A castor beam on a transfer cart is a rectangular steel tube, 80 mm wide and 100 mm high, with 10 mm walls and 15 mm outside corner radii. Its two sawn ends have to be shut against dirt and splashes, and nothing else touches the closure. It carries no load, but it is fitted while the beam is being welded and before painting, so hot air must be able to leave the hollow and any water must drain out later. The beam lies level in use. Two ends per cart come to 200 a year.

With no load to carry, a flat 4 mm plate in S235 is enough. It is laser-cut and welded over the tube's end, then painted with the beam.

Its size comes from the weld. At 70 x 90 mm with 10 mm corners, the plate covers the inner half of the 10 mm wall. The other 5 mm stays free all round as a land for the fillet, so no edge has to be prepared and the weld doesn't stand out past the tube's sides.

One 6 mm hole lets hot air out during welding and water out afterwards. It is centred 37 mm below the middle, so its lower edge is level with the tube's inner floor, and 5 mm of plate is left under it for the weld. The height matters: the beam is 1,330 mm long and 60 mm wide inside, so when it lies level, a hole only 3 mm higher would hold back nearly a quarter of a litre of water.

CAD program (CadQuery, mm):

```python
"""Beam cap. Shuts an end of the levelling beam; it leaves half of the wall free for the fillet."""

import cadquery as cq

VENT_D = 6
ROCKER_W = 80
ROCKER_H = 100
ROCKER_T = 10
ROCKER_R = 15
BEAM_CAP_T = 4

cap = (
    cq.Workplane("XY")
    .rect(ROCKER_W - ROCKER_T, ROCKER_H - ROCKER_T)
    .extrude(BEAM_CAP_T)
    .edges("|Z")
    .fillet(ROCKER_R - ROCKER_T / 2)
)
vent = (
    cq.Workplane("XY")
    .center(0, ROCKER_T + VENT_D / 2 - ROCKER_H / 2)  # level with the tube's floor, so that water drains
    .circle(VENT_D / 2)
    .extrude(BEAM_CAP_T)
)

result = cap.cut(vent)
```
